This part closes one end of the rover's cross member and carries the side of the equipment box. We need two, for a single rover.

Datum: the rocker pivot axis and the outer face of the bulkhead that the part lies on. That face is 148 wide and runs from 70 below the axis to 72 above. It has six M6 threads on a 108 circle, the first 30 degrees from horizontal. The chassis walls end flush with it; their outsides are 80 either side of the axis.

A bearing housing is screwed on from outside through the part. Its 89.8 mm spigot is 11 long and must reach 5 into the bulkhead.

The box floor lies 72 above the axis. M6 screws come down through it 125 either side, 11 inboard of the datum face, and reach 9 below the floor's underside. Each brings up to 500 N, bumps included. Dry sand and dust.

The spigot settles the plate: 11 long with 5 in the bulkhead leaves 6 mm of thickness. A 90.5 mm hole lets the spigot through without locating it, since the bulkhead's bore does that.

The floor screws stand outside the chassis walls, so the plate widens from 160 at the bottom to 310 at the top. Two lips, 73 wide and 8 thick, reach 22 inboard, which puts each M6 thread in the middle of that reach. They start 2 mm clear of the walls.

At 500 N the lip's root bends with 500 x 11 = 5.5 N m, about 7 MPa, so 6061-T6 is ample. Plate and lips are milled as one from thick plate, lips up. That puts the lips' tops flush with the plate's upper edge, and the floor lies flat on both. The lip threads are tapped in a jig.

The model, in FreeCAD:

```python
"""End plate. Lies on the outer bulkhead at z = 0; its two lips carry the box."""

import FreeCAD as App
import Part
from FreeCAD import Vector
from math import cos, radians, sin

PIVOT_Z = 545
CHASSIS_X, CHASSIS_Y, CHASSIS_LOW, CHASSIS_TOP = 419, 80, 475, 617
WALL_T = 6
END_Y, END_KNEE, END_LIP, END_LIP_T, END_SCREW = 155, 578, 28, 8, (408, 125)
PIVOT_BEARING = (50, 90, 20)  # 6210
HOUSING_PCD = 108
CLEAR = {3: 3.4, 4: 4.5, 5: 5.5, 6: 6.6, 8: 9, 10: 11, 12: 13.5}


def polar(radius, angle):
    return radius * cos(radians(angle)), radius * sin(radians(angle))


def ring_of(pcd, count, start=0):
    return [polar(pcd / 2, start + 360 * k / count) for k in range(count)]


HOUSING_SCREWS = ring_of(HOUSING_PCD, 6, 30)
BULKHEAD_LOW = CHASSIS_LOW - PIVOT_Z
BULKHEAD_HIGH = CHASSIS_TOP - PIVOT_Z

corners = [(-CHASSIS_Y, BULKHEAD_LOW), (CHASSIS_Y, BULKHEAD_LOW), (END_Y, END_KNEE - PIVOT_Z), (END_Y, BULKHEAD_HIGH), (-END_Y, BULKHEAD_HIGH), (-END_Y, END_KNEE - PIVOT_Z)]
profile = Part.makePolygon([Vector(x, y, 0) for x, y in corners + corners[:1]])
plate = Part.Face(profile).extrude(Vector(0, 0, WALL_T))

lip = END_Y - CHASSIS_Y - 2
lips = [Part.makeBox(lip, END_LIP_T, END_LIP - WALL_T, Vector(x, BULKHEAD_HIGH - END_LIP_T, WALL_T - END_LIP)) for x in (-END_Y, END_Y - lip)]
plate = plate.multiFuse(lips).removeSplitter()

holes = [Part.makeCylinder(PIVOT_BEARING[1] / 2 + 0.25, WALL_T + 2, Vector(0, 0, -1))]
for x, y in HOUSING_SCREWS:
    holes.append(Part.makeCylinder(CLEAR[6] / 2, WALL_T + 2, Vector(x, y, -1)))
for s in (-1, 1):
    at = Vector(s * END_SCREW[1], BULKHEAD_HIGH + 1, END_SCREW[0] - CHASSIS_X)
    holes.append(Part.makeCylinder(6 / 2, END_LIP_T + 2, at, Vector(0, -1, 0)))

result = plate.cut(holes)
Part.show(result)
```
